Where a robot's hand swings on its wrist, a yoke and a servo's screws lie open. Cover them.

Datum: the swing axis, along x (outward); z points up the arm.
- Yoke, which carries the cover: outer face at x 35.5, edges at y ±14. It has M3 threads on the axis in its outer face, and in both edges at x 31.5, z −26.
- Hand flange below: 44 across, from z −48 to −33.
- Behind the yoke the wrist block stands still while the cover swings ±40° past it. The block ends at x 26.5; its round plate reaches 25 from the axis, and above z 14 its ears reach y ±28.
- Forearm cuff above: the wrist also bends up to 40° toward the cover, about an axis along y at x 0, z 21. The cover then dips between the cuff's two ears, which stand from y ±28.6 outward.
- No load but knocks. Painted silver.
- 400 a year. Forming tools can't have side slides.

The three screws point three ways: one along x, two along y. A mould would need slides for the side ones, so the cover is sintered in PA12 and painted.

It is a shallow cap, 48 wide and 73 tall, with its top at x 41 and walls of 1.8. The top edge is rounded with 7 outside and 5.2 inside, so the wall stays even.

Above the axis the sides stop at x 31. That is 4.5 clear of the block's face, so its ears pass underneath as the hand swings. Below the axis they run down as skirts beside the hand's flange, where the block no longer reaches, and a round recess of 45 clears the flange.

The cuff sets the height. The upper end stops at z 27 with corners of 19, and so stays within a radius of 28 about the swing axis. With the hand swung 40° its upper corner reaches y 26.8, which leaves 1.8 to the cuff's ear as the cover dips between them. An end at z 44 would reach y 38, over 9 past the side of the gap, and strike an ear once the wrist bends more than about 15° toward the cover. With its upper end at z 27, the cover still hides the yoke and the servo's screws.

Three posts inside stand on the yoke and take the M3 screws, whose heads are sunk.

The model, in CadQuery:

```python
"""Wrist cover. Lies over the yoke; its skirts reach down beside the hand's flange."""

import cadquery as cq

CLEARANCE = 3.4
COUNTERBORE = 6.1
HUB_PROUD, HUB_RECESS = 2.5, 1.5
SERVO_NOSE = 4
SWING_FACE_X = 22.5
HAND_YOKE_T = 8
HAND_YOKE_HALF = 14
HAND_FLANGE_Z = -48
DRAFT = 0.6
WALL = 1.8


def rounded(profile, length, inset=0.0):
    """Extrudes the plan along x and rounds its corners and its upper rim."""
    return (
        profile.extrude(length)
        .edges("|X and >Z").fillet(19 - inset)
        .edges("|X and <Z").fillet(9 - inset)
        .faces(">X").edges().fillet(7 - inset)
    )


def post(seat, d, length):
    """Drafted boss from the screw's joint face toward the head."""
    return cq.Workplane(seat).circle(d / 2).extrude(length, taper=-DRAFT)


def clear_hole(seat, grip, room=10):
    """Clearance hole, with a counterbore that rises by room above the grip."""
    head = cq.Workplane(seat).workplane(offset=grip).circle(COUNTERBORE / 2).extrude(room)
    return cq.Workplane(seat).circle(CLEARANCE / 2).extrude(grip + room).union(head)


HAND_YOKE_X = SWING_FACE_X + SERVO_NOSE + HUB_PROUD - HUB_RECESS
WRIST_COVER_SEAT = cq.Plane(origin=(HAND_YOKE_X + HAND_YOKE_T, 0, 0), xDir=(0, 1, 0), normal=(1, 0, 0))
SKIRT_SEATS = [
    cq.Plane(
        origin=(HAND_YOKE_X + HAND_YOKE_T / 2, side * HAND_YOKE_HALF, -26),
        xDir=(1, 0, 0),
        normal=(0, side, 0),
    )
    for side in (-1, 1)
]

plan = [(22, 27), (-22, 27), (-24, -46), (24, -46)]
low, top = HAND_YOKE_X + 3.5, 41  # the upper end swings between the cuff's ears

part = rounded(cq.Workplane("YZ", origin=(8, 0, 0)).polyline(plan).close(), top - 8)
room = rounded(cq.Workplane("YZ").polyline(plan).close().offset2D(-WALL), top - WALL, WALL)
part = part.cut(room)

below = (
    cq.Workplane("XZ")
    .polyline([(0, 60), (low, 60), (low, -14), (12, -29), (12, -60), (0, -60)])
    .close()
    .extrude(30, both=True)
    .edges(cq.selectors.NearestToPointSelector((low, 0, -14))).fillet(22)
    .edges(cq.selectors.NearestToPointSelector((12, 0, -29))).fillet(8)
)
part = part.cut(below)

flange = cq.Workplane("XY", origin=(0, 0, HAND_FLANGE_Z)).circle(45 / 2).extrude(-30 - HAND_FLANGE_Z)
part = part.cut(flange)

part = part.union(post(WRIST_COVER_SEAT, 9.8, top - 1 - HAND_YOKE_X - HAND_YOKE_T))
for seat in SKIRT_SEATS:
    part = part.union(post(seat, 8.4, 8.6))

part = part.cut(clear_hole(WRIST_COVER_SEAT, 2.2))
for seat in SKIRT_SEATS:
    part = part.cut(clear_hole(seat, 3))

result = part
```
